A fragile force probe sits on a thin sheet-metal stem. This part carries the stem on a tilting plate. Users take it off with the stem and must find the same place again.

Datum: the plate's tilt axis (x = 0), its centre line and its top face.

- Plate: 28 mm wide, 5.5 mm thick, ending at x = 42.3. It has a 4 mm hole at (19, -2), with an M3 set screw entering from the side at half the thickness, and an M2 thread at (13.3, -11). Two holes in its top at (29.5, ±6), 2.4 mm wide and 1 mm deep, leave room for the ends of the stem screws.
- Stem: 22.5 mm wide, 1.5 mm thick, square end at x = 24, leaving forward. Its M2 x 4 screws are at (29.5, ±6). Its underside lies 2.5 mm above the plate.
- A fibre clamp sits on top, with an M2 screw at (19, 6) that reaches 3 mm down.
- Load: 2.5 N at x = 76.
- Saline drips.
- 30 a year.

Returning to the same place calls for a locating fit, so a peg is milled in one piece with the holder. At 3.97 mm it has 0.03 mm of play in the plate's hole, and the side screw pushes it to the same wall each time. The peg is 5 mm long, which puts the set screw on its flank. One M2 screw holds the rear down. The tip load lifts that screw with only 2.5 x 34 / 29 = 2.9 N. The screw can't fix the angle: its 2.4 mm hole leaves 0.2 mm each way at 10.7 mm from the peg, so with it alone the tip, 57 mm from the peg, could come back 1.1 mm to either side. A second milled peg at (38, -2), 2.97 mm across and 2.5 mm long, does that. The plate's designer is asked for a slot around it, 3 mm wide, 4 mm long in x and 3 mm deep, without which the holder can't sit down on the plate; that leaves the tip 0.015 x 57 / 19 = 0.05 mm either side.

The body is 4 mm thick. A pocket 1.5 mm deep brings the stem to its height and flush with the top. With 0.15 mm each side it also keeps the stem straight. The pocket starts 2.1 mm behind the stem's end, so its rounded corners don't foul the stem's square ones. The 2.5 mm left below is threaded for the stem screws.

At the rear the holder steps down to 2.5 mm, so the M2 head rises only 0.5 mm above the top. Material is 6061-T6, anodised against saline.

The part in FreeCAD (millimetres):

```python
"""Probe holder."""

import FreeCAD as App
import Part
from FreeCAD import Vector

CLEAR = {2: 2.4, 2.5: 2.9, 3: 3.4, 4: 4.5}
STAGE = 45
TOOL_R = 2.1  # inside corners that a 4 mm cutter leaves
ARM_W = 28
PROBE_PLATE_L = 42.3
HOLDER_X0, HOLDER_STEP, HOLDER_T, HOLDER_STEP_T = 10.5, 16, 4, 2.5
HOLDER_SCREW, PEG, PEG_D, PEG_L, PEG_PLAY = (13.3, -11), (19, -2), 4, 5, 0.03
ANGLE_PEG, ANGLE_PEG_D, ANGLE_PEG_L = (38, -2), 3, 2.5  # fixes the holder's angle, once the plate has the slot asked for, 3 wide, 4 long in x and 3 deep
STEM_T = 1.5
STEM_W = 22.5
STEM_X0 = 24
STEM_POCKET_PLAY = 0.15
STEM_SCREWS = [(29.5, -6), (29.5, 6)]
HOLDER_CLIP = (19, 6)
UP, DOWN = Vector(0, 0, 1), Vector(0, 0, -1)


def block(x0, x1, y0, y1, z0, z1):
    return Part.makeBox(x1 - x0, y1 - y0, z1 - z0, Vector(x0, y0, z0))


def pocket(x0, x1, y0, y1, z0, z1, radius):
    box = block(x0, x1, y0, y1, z0, z1)
    upright = [e for e in box.Edges if e.BoundBox.ZLength > (z1 - z0) / 2]
    return box.makeFillet(radius, upright)


def rod(points, way, d, length):
    return [Part.makeCylinder(d / 2, length, p, way) for p in points]


def at_z(points, z):
    return [Vector(x, y, z) for x, y in points]


def both(value):
    return (-value, value)


holder = block(HOLDER_STEP, PROBE_PLATE_L, *both(ARM_W / 2), 0, HOLDER_T)
holder = holder.fuse(block(HOLDER_X0, HOLDER_STEP, *both(ARM_W / 2), 0, HOLDER_STEP_T)).removeSplitter()
holder = holder.cut(pocket(STEM_X0 - TOOL_R, STAGE + PROBE_PLATE_L, *both(STEM_W / 2 + STEM_POCKET_PLAY), HOLDER_T - STEM_T, HOLDER_T, TOOL_R))
pegs = rod(at_z([PEG], 0), DOWN, PEG_D - PEG_PLAY, PEG_L)
pegs += rod(at_z([ANGLE_PEG], 0), DOWN, ANGLE_PEG_D - PEG_PLAY, ANGLE_PEG_L)
holder = holder.multiFuse(pegs)
holes = rod(at_z([HOLDER_SCREW], 0), UP, CLEAR[2], HOLDER_STEP_T)
holes += rod(at_z([*STEM_SCREWS, HOLDER_CLIP], 0), UP, 2, HOLDER_T)
holder = holder.cut(holes).removeSplitter()

result = holder
Part.show(result)
```
